The link between shoulder (J2) and elbow (J3) of a 10 kg welding robot; the axes are parallel and 600 mm apart. "Out" is the distance from the robot's middle plane, in mm.

Both reducers bolt on from the inner side:
- J2: seat 100 out, spigot 130, flange 159, sixteen M6 on 146; peak 1,029 N m.
- J3: seat 105 out, spigot 108, flange 133, eighteen M5 on 122; peak 612 N m.
- Grease: M8 plugs from the outer side, two at J2, 40 either side of its axis, and one on J3's axis.

Rubber buffers, 33 across, end the travel. J2's circle at radius 104, between 62 and 98 out; J3's at radius 86, between 73 and 100 out. At the ends of travel J2's stand 36° off the arm's centreline and J3's 42° or 43°, between the joints. Stop them 1 to 2° later.

A cable tray lies 193 out, with M5 screws 33 either side of the centreline, at 210, 226, 444 and 460 from J2. A wire feeder passes up to 85 out.

Low weight matters. 300 a year.

Every kilogram here loads the shoulder, so the arm is a closed hollow section, sand-cast in A356 over a core, with 7 mm walls along the shank. Behind the hubs' bores the metal is still over 20 mm thick; floors 8 mm deeper there would save about 0.4 kg. Three 44 mm holes in the inner side carry the core and let the sand out.

The shank is 110 wide and 67 deep. At J2's peak, 1,029 N m on about 60,000 mm³ gives 17 MPa, so stiffness and castability set the wall rather than strength. The shank stands further out than the hubs, from 125 to 192.

Each hub has a milled seat and a bore for the reducer's spigot. The M6 threads are 16 deep and the M5 threads 14, so the screws hold over about 2.3 d, enough in aluminium. Cast lugs 96 and 94 wide meet the buffers; their hub sides are straight, so they draw from the sand. Two raised pads are milled at 193 for the tray, which spares machining the whole outer face.

CAD program (build123d, mm):

```python
"""Upper arm. The origin lies on J2's axis in the robot's middle plane; z runs toward J3, and out is -y."""

import math
from bisect import bisect
from functools import cache
from itertools import accumulate
from typing import NamedTuple
from build123d import *

WAYS = {"+X": Vector(1, 0, 0), "-X": Vector(-1, 0, 0), "+Y": Vector(0, 1, 0), "-Y": Vector(0, -1, 0), "+Z": Vector(0, 0, 1), "-Z": Vector(0, 0, -1)}
PITCH = {3: 0.5, 4: 0.7, 5: 0.8, 6: 1, 8: 1.25, 10: 1.5, 12: 1.75, 14: 2, 16: 2, 20: 2.5}  # ISO 261 coarse
DRAFT = math.tan(math.radians(1.2))
STOCK = 3  # on a casting's machined faces
CUT = Mode.SUBTRACT


class Bolts(NamedTuple):
    """Screws of one joint. The spots lie on the tapped piece's face; the heads bear `grip` further along `way`."""
    way: str
    spots: list
    d: int
    length: float
    grip: float
    kind: str = "ISO4762"
    through: float = 0  # thickness of the tapped wall, if the thread goes through it

    @property
    def depth(self):
        return self.through or math.ceil(self.length - self.grip + 1.5 * PITCH[self.d])

    def seen_from(self, place):
        """The same screws in the frame of a piece that stands at `place`."""
        return self.moved(place.inverse())

    def moved(self, place):
        turned_way = (place * Pos(WAYS[self.way])).position - place.position
        return self._replace(way=max(WAYS, key=lambda w: WAYS[w].dot(turned_way)), spots=[tuple((place * Pos(s)).position) for s in self.spots])


class Reducer(NamedTuple):
    """A cycloidal reducer: carrier face at z = 0, case toward +z."""
    carrier: float
    bore: float
    seal: float
    body: float
    flange: float
    spigot: float
    body_z: float
    flange_z: float
    seat_z: float
    end_z: float


def facing(way, at=(0, 0, 0)):
    """The place at a point whose z runs along `way`."""
    return Plane(at, x_dir=(0, 1, 0) if "X" in way else (1, 0, 0), z_dir=WAYS[way]).location


def point(axis, at, u, v):
    return {"X": (at, u, v), "Y": (u, at, v), "Z": (u, v, at)}[axis]


def polar(r, angle):
    return r * math.cos(math.radians(angle)), r * math.sin(math.radians(angle))


def circle(axis, at, d, angles, centre=(0, 0)):
    return [point(axis, at, centre[0] + polar(d / 2, a)[0], centre[1] + polar(d / 2, a)[1]) for a in angles]


def spaced(count, first=0):
    return [first + 360 * k / count for k in range(count)]


def grid(axis, at, us, vs):
    return [point(axis, at, u, v) for u in us for v in vs]


def mirrored(half):
    """Corners (u, v, radius) of one half, and their images across v = 0."""
    return [*half, *((u, -v, *r) for u, v, *r in reversed(half) if v)]


def oblong(u0, u1, v0, v1, r=0):
    return [(u0, v0, r), (u1, v0, r), (u1, v1, r), (u0, v1, r)]


UPPER_ARM_L = 600
J2_REDUCER = Reducer(carrier=115, bore=37, seal=127, body=133, flange=159, spigot=130, body_z=8, flange_z=16, seat_z=42, end_z=60)
J3_REDUCER = Reducer(carrier=90, bore=27, seal=104, body=111, flange=133, spigot=108, body_z=6, flange_z=12, seat_z=35, end_z=52)
BRACKET_T = 4
J2_FACE_Y = -58
J2_REDUCER_AT = facing("-Y", (0, J2_FACE_Y, 0))
J2_CASE_BOLTS = Bolts("-Z", circle("Z", J2_REDUCER.seat_z, 146, spaced(16, 11.25)), 6, 40, 26)
ARM_ROWS = [(-83, -142, -102, 83), (20, -147, -102, 83), (70, -160, -102, 81), (130, -178, -112, 68), (195, -192, -125, 55), (330, -192, -125, 55),
            (475, -192, -125, 55), (535, -184, -112, 63), (585, -170, -107, 69), (669, -165, -107, 69)]  # along, outer face, inner face, half width
ARM_WALL, ARM_FULLNESS, ARM_ROOM = 7, 6, (105, 520)  # wall and cored room
ARM_HOLES, ARM_HOLE_D = (161, 300, 440), 44
J3_FACE_Y = -70
J3_REDUCER_AT = facing("-Y", (0, J3_FACE_Y, 0))
ARM_TIP = Pos(0, 0, UPPER_ARM_L)
ARM_LUGS = [(104, 48, 14), (UPPER_ARM_L - 86, 47, -13)]  # along, half width, half height away from the hub
LUG_Y, TRAY_Y, TRAY_T, TRAY_HALF, TRAY_PADS = -82, -193, BRACKET_T, 41, (218, 452)
CHANNEL_T = 1.5
TRAY_SCREWS = Bolts("-Y", grid("Y", TRAY_Y, (-33, 33), [z + step for z in TRAY_PADS for step in (-8, 8)]), 5, 12, TRAY_T + CHANNEL_T)
J3_CASE_BOLTS = Bolts("-Z", circle("Z", J3_REDUCER.seat_z, 122, spaced(18)), 5, 35, 23)
ARM_PLUGS = Bolts("-Y", [(-40, -139, 0), (40, -139, 0), (0, -162, UPPER_ARM_L)], 8, 10, 0)
ARM_NOTCH_Y = -130
ARM_STEPS = (172, -158), (132, -147)  # diameter, level: two arcs round the shoulder, milled where the parting allows no cast ones


def outline(axis, at, corners):
    """A closed wire across an axis, through corners (u, v) or (u, v, radius)."""
    spots, bends, edges = [Vector(point(axis, at, *c[:2])) for c in corners], [], []
    for k, (here, corner) in enumerate(zip(spots, corners)):
        back, on = (spots[k - 1] - here).normalized(), (spots[(k + 1) % len(spots)] - here).normalized()
        r, half = (corner[2] if len(corner) > 2 else 0), math.radians(back.get_angle(on)) / 2
        bends.append([here + back * r / math.tan(half), here + (back + on).normalized() * (r / math.sin(half) - r), here + on * r / math.tan(half)] if r else [here])
    for bend, following in zip(bends, bends[1:] + bends[:1]):
        if len(bend) == 3:
            edges.append(Edge.make_three_point_arc(*bend))
        if (following[0] - bend[-1]).length > 1e-6:
            edges.append(Edge.make_line(bend[-1], following[0]))
    return Wire(edges)


def grown(corners, by):
    """The outline moved outward on all sides."""
    spots = [Vector(*c[:2]) for c in corners]
    sense = math.copysign(1, sum(a.cross(b).Z for a, b in zip(spots, spots[1:] + spots[:1])))
    out = []
    for k, (here, corner) in enumerate(zip(spots, corners)):
        a, b = (here - spots[k - 1]).normalized(), (spots[(k + 1) % len(spots)] - here).normalized()
        moved = here + Vector(a.Y + b.Y, -a.X - b.X) * sense * by / (1 + a.dot(b))
        r = corner[2] if len(corner) > 2 else 0
        out.append((moved.X, moved.Y, r and max(r + math.copysign(1, sense * a.cross(b).Z) * by, 1)))
    return out


def prism(axis, start, end, corners, mode=Mode.ADD):
    extrude(Face(outline(axis, start, corners)), end - start, dir=WAYS["+" + axis], mode=mode)


def blend(axis, sections, edge=0, mode=Mode.ADD):
    """A ruled loft through sections (place, corners); edge rounds the last one."""
    solid = Solid.make_loft([outline(axis, at, corners) for at, corners in sections], ruled=True)
    if edge:
        solid = solid.fillet(edge, [e for e in solid.edges() if all(abs((e @ t).dot(WAYS["+" + axis]) - sections[-1][0]) < 1e-4 for t in (0, 1))])
    add(solid, mode=mode)


def drafted(axis, start, end, corners, edge=0, mode=Mode.ADD):
    blend(axis, [(start, corners), (end, grown(corners, -DRAFT * abs(end - start)))], edge, mode)


def coved(r):
    """Blends the last boss into the casting."""
    fillet(edges(Select.NEW), r)


def spun(profile):
    """A solid of revolution about z through corners (diameter, z) or (diameter, z, chamfer)."""
    spots, out = [Vector(c[0] / 2, 0, c[1]) for c in profile], []
    for k, (here, corner) in enumerate(zip(spots, profile)):
        out += [here + (spots[j % len(spots)] - here).normalized() * corner[2] for j in (k - 1, k + 1)] if len(corner) > 2 and corner[2] else [here]
    return Solid.revolve(Face(Wire.make_polygon(out)), 360, Axis.Z)


def turned(profile, place=Location(), mode=Mode.ADD):
    add(spun(profile).moved(place), mode=mode)


def rod(d, z0, z1, lead=0):
    return [(0, z0), (d, z0, lead), (d, z1, lead), (0, z1)]


def sunk(way, spots, profile):
    tool = spun(profile)
    add([tool.moved(facing(way, s)) for s in spots], mode=CUT)


def bored(way, spots, *steps, lead=0.0, above=0.0):
    """Stepped bores (diameter, depth) down from a face that looks along `way`; lead chamfers the mouth, above clears what stands over it."""
    first = steps[0][0]
    profile = [(0, above), (first + 2 * lead, above)] + [(first, -lead)] * bool(lead)
    for (d, depth), (smaller, _) in zip(steps, [*steps[1:], (0, 0)]):
        profile += [(d, -depth), (smaller, -depth)]
    sunk(way, spots, profile)


def drill_point(d):
    return d / 2 / math.tan(math.radians(59))


def drilled(way, spots, d, depth):
    sunk(way, spots, [(0, 0), (d, 0), (d, -depth), (0, -depth - drill_point(d))])


def tapped(*groups):
    for b in groups:
        core, floor = b.d - PITCH[b.d], b.depth + 2 * PITCH[b.d]
        pilot = [(0, -b.depth)] if b.through else [(core, -b.depth), (core, -floor), (0, -floor - drill_point(core))]
        sunk(b.way, b.spots, [(0, 0), (b.d, 0), (b.d, -b.depth), *pilot])


def faced(way, at, corners=oblong(-900, 900, -900, 900), rise=30):
    """Takes off what stands over a machined face."""
    prism(way[1], at, at + rise * (1 if "+" in way else -1), corners, CUT)


def section(x, y0, y1, z0, z1, n, mid, slope, side):
    """The outline across X at x: y0 to y1 wide at height mid, z0 to z1 high. n: 2 an ellipse, 3 full, 6 nearly square; (above, below) if they differ. Both halves lean in from mid by slope, the draft."""
    y, half, edges = (y0 + y1) / 2, (y1 - y0) / 2, []
    for high, power in zip((z1 - mid, z0 - mid), n if isinstance(n, tuple) else (n, n)):
        if abs(high) < 1e-6:
            edges.append(Edge.make_line((x, y1, mid), (x, y0, mid)))
            continue
        lean = min(slope * abs(high), 0.6 * half)
        turns = [k * math.pi / 400 for k in range(401)]
        rise = [abs(math.sin(t)) ** (2 / power) if 0 < k < 400 else 0 for k, t in enumerate(turns)]
        fine = [Vector(x, y + (half - lean * r) * math.copysign(abs(math.cos(t)) ** (2 / power), math.cos(t)), mid + high * r) for t, r in zip(turns, rise)]
        run = [0, *accumulate((b - a).length for a, b in zip(fine, fine[1:]))]
        spots = [(bisect(run, s := run[-1] * k / 12) - 1, s) for k in range(1, 12)]
        points = [fine[0], *(fine[i] + (fine[i + 1] - fine[i]) * ((s - run[i]) / (run[i + 1] - run[i])) for i, s in spots), fine[-1]]
        ways = [Vector(0, -lean, way * high).normalized() * (run[-1] / 12) for way in (1, -1)]
        edges.append(Edge.make_spline(points, ways, parameters=list(range(13)), scale=False))
    return Wire([edges[side < 0], Edge.make_line((x, y0, mid), (x, y1, mid))] if side else edges)


def rounded(s, depth, how):
    """Rows that close the end s over depth: a "dome", a barrel about "y" or "z" (which narrows at its tip, for draft), or "flat" with an edge of that radius."""
    x, y0, y1, z0, z1, n, mid = s
    y, out = (y0 + y1) / 2, []
    for f in (0.12, 0.2, 0.3, 0.4, 0.5, 0.6, 0.7, 0.8, 0.87, 0.93, 0.97, 0.99, 1):
        fy, fz = {"dome": (f, f), "y": (1, f), "z": (f, 1 - (1 - f) ** 4 * 1.3), "flat": (1, 1)}[how]
        edge = abs(depth) * (1 - f) * (how == "flat")
        out.append((x + depth * (1 - math.sqrt(1 - f * f)), y + (y0 - y) * fy + edge, y + (y1 - y) * fy - edge, mid + (z0 - mid) * fz + edge, mid + (z1 - mid) * fz - edge, n, mid))
    return out


def even(rows):
    """Rows at even steps, on curves that pass through the given ones and never overshoot them: a loft through uneven sections bulges."""
    flat = [(*r[:5], *(r[5] if isinstance(r[5], tuple) else (r[5], r[5])), r[6]) for r in rows]
    steps = [math.hypot(b[0] - a[0], max(abs(v - u) for u, v in zip(a[1:5], b[1:5]))) for a, b in zip(flat, flat[1:])]
    rates = [[(v - u) / h for u, v in zip(a, b)] for a, b, h in zip(flat, flat[1:], steps)]
    slopes = [rates[0], *([2 * p * q / (p + q) if p * q > 0 else 0 for p, q in zip(a, b)] for a, b in zip(rates, rates[1:])), rates[-1]]
    out, count = [], min(max(round(sum(steps) / 15), 20), 40)
    for i in range(count):
        s, k = i * sum(steps) / (count - 1), 0
        while k < len(steps) - 1 and s > steps[k]:
            s, k = s - steps[k], k + 1
        t, h = s / steps[k], steps[k]
        r = [(1 + 2 * t) * (1 - t) ** 2 * a + t * (1 - t) ** 2 * h * p + t * t * (3 - 2 * t) * b + t * t * (t - 1) * h * q for a, b, p, q in zip(flat[k], flat[k + 1], slopes[k], slopes[k + 1])]
        out.append((*r[:5], (r[5], r[6]), r[7]))
    return out


def laid(rows, wall, start, end, past):
    rows = [(*r[:5], r[5] if len(r) > 5 else 2.5, r[6] if len(r) > 6 else (r[3] + r[4]) / 2) for r in rows]
    if wall:
        slope = lambda k, i: (rows[min(k + 1, len(rows) - 1)][i] - rows[max(k - 1, 0)][i]) / (rows[min(k + 1, len(rows) - 1)][0] - rows[max(k - 1, 0)][0])
        rows = [(r[0], *(r[i] + wall * math.hypot(1, slope(k, i)) * (1 if i % 2 else -1) for i in range(1, 5)), *r[5:]) for k, r in enumerate(rows)]
    for way, how in ((1, start), (-1, end)):
        first, rest = (rows[0], rows[1:]) if way > 0 else (rows[-1], rows[-2::-1])
        first = (first[0] + way * (wall if how else -past * bool(wall)), *first[1:])
        rows = ((rounded(first, way * max(how[0] - wall, 1), how[1]) if how else [first]) + rest)[::way]
    return even(rows)


def body(rows, wall=0.0, start=None, end=None, side=0, past=1.0, draft=1.5, at=Plane.XY):
    """A smooth solid along X through rows (x, y0, y1, z0, z1, n, mid); n and mid may be left off; mid = z0 (a flat bottom) is for solid bodies with square or dome ends only.
    start, end: (depth, "dome", "y", "z" or "flat") closes that end inside the first or last x, round or with an edge radius, and the next row lies further in than depth; None cuts it square and leaves it open.
    With wall: the room inside, which runs past an open end. side: 1 or -1 gives only what lies above or below mid; a room then reaches 1 past it, so that a half shell is the one less the other. at: where X, Y and Z lie."""
    rows = [(*r[:6], r[6] - side * bool(wall)) for r in laid(rows, wall, start, end, past)]
    near = [(rows[max(k - 1, 0)], rows[min(k + 1, len(rows) - 1)]) for k in range(len(rows))]
    steep = [min(math.hypot(1, max(abs(b[1] - a[1]), abs(b[2] - a[2])) / (b[0] - a[0])), 4) for a, b in near]
    return Solid.make_loft([at * section(*r, math.tan(math.radians(draft)) * s, side) for r, s in zip(rows, steep)])


ALONG_ARM = Plane((0, 0, 0), x_dir=(0, 0, 1), z_dir=(-1, 0, 0))


def arm_rows():
    return [(z, outer, inner, -half, half, ARM_FULLNESS, 0) for z, outer, inner, half in ARM_ROWS]


def arm_hubs():
    return (J2_REDUCER, J2_REDUCER_AT, J2_CASE_BOLTS), (J3_REDUCER, ARM_TIP * J3_REDUCER_AT, J3_CASE_BOLTS)


@cache
def upper_arm_skin():
    with BuildPart() as skin:
        add(body(arm_rows(), start=(ARM_ROWS[0][3], "y"), end=(ARM_ROWS[-1][3], "y"), at=ALONG_ARM))
        for size, place, _ in arm_hubs():
            turned(rod(size.flange, size.seat_z - STOCK, size.seat_z + 22), place)
        for z, wide, high in ARM_LUGS:
            lug = [(x, z + v, r) for v, x, r in mirrored([(-high, 0, 60), (-0.9 * high, wide, 7), (0.4 * high, wide, 7), (high, 0, 120)])]
            drafted("Y", -124, LUG_Y + 0.2, lug, edge=4)
            coved(4)
            prism("Z", z - 20, z + 20, [(-wide, LUG_Y - wide * DRAFT), (0, LUG_Y), (wide, LUG_Y - wide * DRAFT), (wide, LUG_Y + 1), (-wide, LUG_Y + 1)], CUT)
        for z in TRAY_PADS:
            blend("X", [(x, oblong(TRAY_Y - 3 + DRAFT * abs(x), -178, z - 16 + DRAFT * abs(x), z + 16 - DRAFT * abs(x), 2)) for x in (-TRAY_HALF, 0, TRAY_HALF)])
    return skin.part


@cache
def upper_arm_room():
    """The long core with the three holes that carry it, and a pocket in each hub."""
    rows = arm_rows()
    rows = [(ARM_ROOM[0], -170, -112, -70, 70, ARM_FULLNESS, 0), *rows[3:7], (ARM_ROOM[1], -184, -122, -57, 57, ARM_FULLNESS, 0)]
    with BuildPart() as room:
        add(body(rows, ARM_WALL, start=(18, "dome"), end=(22, "dome"), at=ALONG_ARM))
        for z in TRAY_PADS:
            prism("X", -60, 60, [(-200, z - 22), (-177, z - 10, 4), (-177, z + 10, 4), (-200, z + 22)], CUT)
        for z in ARM_HOLES:
            turned(rod(ARM_HOLE_D, 0, 70), facing("+Y", (0, -150, z)))
        for (size, place, _), depth in zip(arm_hubs(), (16, 38)):
            turned([(0, size.seat_z - STOCK), (size.spigot - 8, size.seat_z - STOCK), (size.spigot - 10, size.seat_z + depth, 6), (0, size.seat_z + depth)], place)
    return room.part


with BuildPart() as arm:
    add(upper_arm_skin())
    add(upper_arm_room(), mode=CUT)
    for size, place, bolts in arm_hubs():
        seat = [(place * Pos(0, 0, size.seat_z)).position]
        bored("+Y", seat, (size.flange + 4, 0), above=6)
        bored("+Y", seat, (size.spigot, size.end_z - size.seat_z + 1), lead=1)
        tapped(bolts.moved(place))
    faced("-Y", TRAY_Y)
    bored("-Y", ARM_PLUGS.spots, (28, 0), above=14)
    for side in (-1, 1):
        prism("Y", -170, ARM_NOTCH_Y, oblong(side * 65, side * 110, 49, 71, 9), CUT)
    for d, y in ARM_STEPS:
        bored("-Y", [(0, y, 0)], (d, 0), above=15)
    tapped(TRAY_SCREWS, ARM_PLUGS)
    drilled("-Y", ARM_PLUGS.spots, 5, 41)

result = arm.part
```
